Spray booms on our drone fold back on themselves, 180° in plan. This note covers the fixed half of the joint, on the end of a 20 mm carbon tube (h9) that it must grip without glue.

Datum: the tube axis at the split plane; x outward, y sideways, z up.
- The moving half closes on x = 0 with a face 23 mm square.
- Its two ears take a 4 mm upright pin at y = -16. They stand 11.6 mm apart and need a soft washer, 0.8 mm when squeezed, on each side of our part.
- When folded, a wall on it 4.2 mm from the pin axis must meet a stop here.
- A bought sprung plunger, M6 x 0.75 with 6 mm of thread, stands upright at (-5, 17), its lower thread end at z = 2. The moving half's catch passes below, up to z = 1.5.

Allow 2 N m at the joint in any direction. Spray drips on it constantly. Quantity is 600 a year.

The piece combines a tube clamp, a hinge knuckle and a plunger seat whose positions depend on each other, so it is one milled block of 6061, anodised. At 600 a year a casting tool would not pay, and the bores would still need machining.

The tube enters a 20.1 mm seat 22 mm deep. A 1.5 mm slit below and one M3 screw close the sleeve on it, so the tube is not drilled. The sleeve is 23 mm square with cut corners, which leaves about 1.5 mm of wall.

The flange on the split plane is 10 mm thick and is the open stop: 2 N m over 11.5 mm is only about 175 N. The knuckle is 10 mm high, which with two 0.8 mm washers fills the fork. Its flat side, 4.2 mm beyond the pin axis, stops the folded boom.

On the other side a 6 mm thick lug, from z = 2 to 8, holds the plunger's whole thread with 2 mm of metal around it.

The model, in build123d:

```python
"""Boom fold inner."""

from collections import namedtuple
from build123d import *

M3 = 3
M3_CLEAR = 3.2
LEAD_IN = 0.4  # chamfer at the mouth of a seat
SLIT, SAW_R, SAW_OVER = 1.5, 20, 2  # pinch slits, the saw that leaves their run-out, and how far it goes into the bore
PINCH_DROP, LUG_DROP, PINCH_PITCH = 3.5, 7.5, 8  # screw and lug below a sleeve; between two screws
STUB_CORNER = 7
PLAY = 0.1  # of a clamp seat over its h9 tube
SEAT_CORNER = STUB_CORNER + PLAY / 2  # only for a seat on square tube; the seat of this part is round
Fold = namedtuple("Fold", "length tube sleeve flange thick seat hinge knuckle pin middle washer lug lug_x lug_l screws slit_x way")
TUBE = 20
BOOM_FOLD = Fold(31, TUBE, 23, 23, 10, 22, 16, 4, 4, 5, 1, 5, 24.5, 7, 1, 23, 14)
BOOM_CHAMFER = 6.5
BOOM_STOP = 4.2
CATCH_AT = (-5, 17)
CATCH_LUG = 5
CATCH_Z = (-4, 2, 8)
CATCH_THREAD = 6
UP, DOWN = (Align.CENTER, Align.CENTER, Align.MIN), (Align.CENTER, Align.CENTER, Align.MAX)
ALONG_Y = (-90, 0, 0)


def octagon(x, y, cut):
    return [(x, y - cut), (x - cut, y), (cut - x, y), (-x, y - cut), (-x, cut - y), (cut - x, -y), (x - cut, -y), (x, cut - y)]


def pinch_stations(lug_x, screws):
    return [lug_x + PINCH_PITCH * (k - (screws - 1) / 2) for k in range(screws)]


def saw_z(fold):
    return SAW_OVER - fold.tube / 2 - SAW_R


def pinch_cuts(fold, stations, slit_x, way):
    """The slit under a sleeve along x, and the holes across it: clear in the +y ear, tapped in the other."""
    with BuildPart() as cuts:
        with BuildSketch(Plane.XZ):
            with Locations((slit_x + way * SAW_R, saw_z(fold))):
                SlotCenterToCenter(2 * SAW_R, 2 * SAW_R)
        extrude(amount=SLIT / 2, both=True)
        with Locations(*(Location((x, 0, -fold.sleeve / 2 - PINCH_DROP), ALONG_Y) for x in stations)):
            Cylinder(M3_CLEAR / 2, fold.lug, align=UP)
            Cylinder(M3 / 2, fold.lug, align=DOWN)
    return cuts.part


def tube_seat(size, depth, square):
    """The seat of a tube below z = 0, with its lead-in."""
    with BuildPart() as seat:
        for grow, z in ((LEAD_IN, 0), (0, -LEAD_IN), (0, -depth)):
            with BuildSketch(Plane.XY.offset(z)) as section:
                if square:
                    RectangleRounded(size + PLAY + 2 * grow, size + PLAY + 2 * grow, SEAT_CORNER + grow)
                else:
                    Circle((size + PLAY) / 2 + grow)
            if z == -LEAD_IN:
                loft(ruled=True)
        extrude(amount=depth - LEAD_IN)
    return seat.part


def fold_sleeve(fold, way, corner, square=False):
    """What both halves of a fold share: flange on x = 0, chamfered sleeve along way, seat and pinch lug."""
    with BuildPart() as half:
        with BuildSketch(Plane.YZ):
            side, beside_lug = fold.sleeve / 2, fold.sleeve / 2 - fold.lug - 1.5
            Polygon(*octagon(side, side, corner)[:4], *octagon(side, side, min(corner, beside_lug))[4:], align=None)
        extrude(amount=way * fold.length)
        with BuildSketch(Plane.YZ):
            Rectangle(fold.flange, fold.sleeve)
        extrude(amount=way * fold.thick)
        with Locations((way * fold.lug_x, 0, -fold.sleeve / 2)):
            Box(fold.lug_l, 2 * fold.lug, LUG_DROP, align=DOWN)
        with Locations(Location((way * fold.length, 0, 0), (0, 90 * way, 0))):
            add(tube_seat(fold.tube, fold.seat, square), mode=Mode.SUBTRACT)
            Cylinder(fold.way / 2, fold.length, align=DOWN, mode=Mode.SUBTRACT)
        add(pinch_cuts(fold, pinch_stations(way * fold.lug_x, fold.screws), way * fold.slit_x, way), mode=Mode.SUBTRACT)
    return half.part


fold, (x, y) = BOOM_FOLD, CATCH_AT
with BuildPart() as half:
    add(fold_sleeve(fold, -1, BOOM_CHAMFER))
    with BuildSketch(), Locations((0, -fold.hinge)):
        Circle(fold.knuckle)
        with Locations((-fold.thick, -BOOM_STOP)):
            Rectangle(fold.thick, fold.hinge - fold.flange / 2 + BOOM_STOP, align=Align.MIN)
        Circle(fold.pin / 2, mode=Mode.SUBTRACT)
    extrude(amount=fold.middle, both=True)
    with BuildSketch(Plane.XY.offset(CATCH_Z[1])):
        with Locations((-fold.thick, fold.flange / 2)):
            Rectangle(fold.thick, y + CATCH_LUG - fold.flange / 2, align=Align.MIN)
        with Locations(CATCH_AT):
            Circle(CATCH_THREAD / 2, mode=Mode.SUBTRACT)
    extrude(amount=CATCH_Z[2] - CATCH_Z[1])

result = half.part
```
